In an extraction robot, cartridges hang by their flanges in 16 mm holes, 20 mm apart, through a deck 14 mm thick; the holes' upper edges are chamfered to 17 mm. This part lets a smaller 3 ml cartridge, with an 11 mm barrel and a 17 mm flange, hang centrally in such a hole, and it must set the height too: the cartridge's cap ends 6.5 mm above the underside of its flange, while the press that holds it down stops 8 mm above the deck. Pressure in the cartridge pushes it down with 35 N, solvents such as methanol and hexane may drip on the part, a user puts it in and takes it out by hand, and 100 are made a year.

What is wanted is a flanged bush that fills the hole and lifts the cartridge by 8 - 6.5 = 1.5 mm. I turn it from polypropylene: 100 a year would not repay a mould, and drips do it little harm, though hexane can swell it.

- **Collar:** 1.5 mm thick, so the cap meets the press at the right height. Its 19 mm diameter leaves 1 mm to a neighbour at 20 mm pitch.
- **Bearing:** beyond the hole's 17 mm chamfer the collar rests on a ring of 57 mm². 35 N / 57 mm² = 0.6 N/mm², which polypropylene bears easily.
- **Body:** 15.8 mm in a 16 mm hole goes in by hand. It is 12 mm long, so it ends inside the deck, and a 0.8 mm chamfer leads it in.
- **Bore:** 11.5 mm, for 0.25 mm of play round the barrel. With the body's 0.1 mm, the cartridge hangs at most 0.35 mm off centre.

CAD program (OpenSCAD, mm):

```openscad
// Adapter 3 ml.

$fn = 96;

ml6_flange = 19;
ml3_barrel = 11;
ml3_collar = 1.5;  // the collar of its adapter
cartridge_hole = 16;

bore = ml3_barrel / 2 + 0.25;
body = cartridge_hole / 2 - 0.1;

// Section of (radius, z) corners
rotate_extrude()
    polygon([
        [bore, -12],
        [body - 0.8, -12],
        [body, -11.2],
        [body, 0],
        [ml6_flange / 2, 0],
        [ml6_flange / 2, ml3_collar],
        [bore, ml3_collar]
    ]);
```
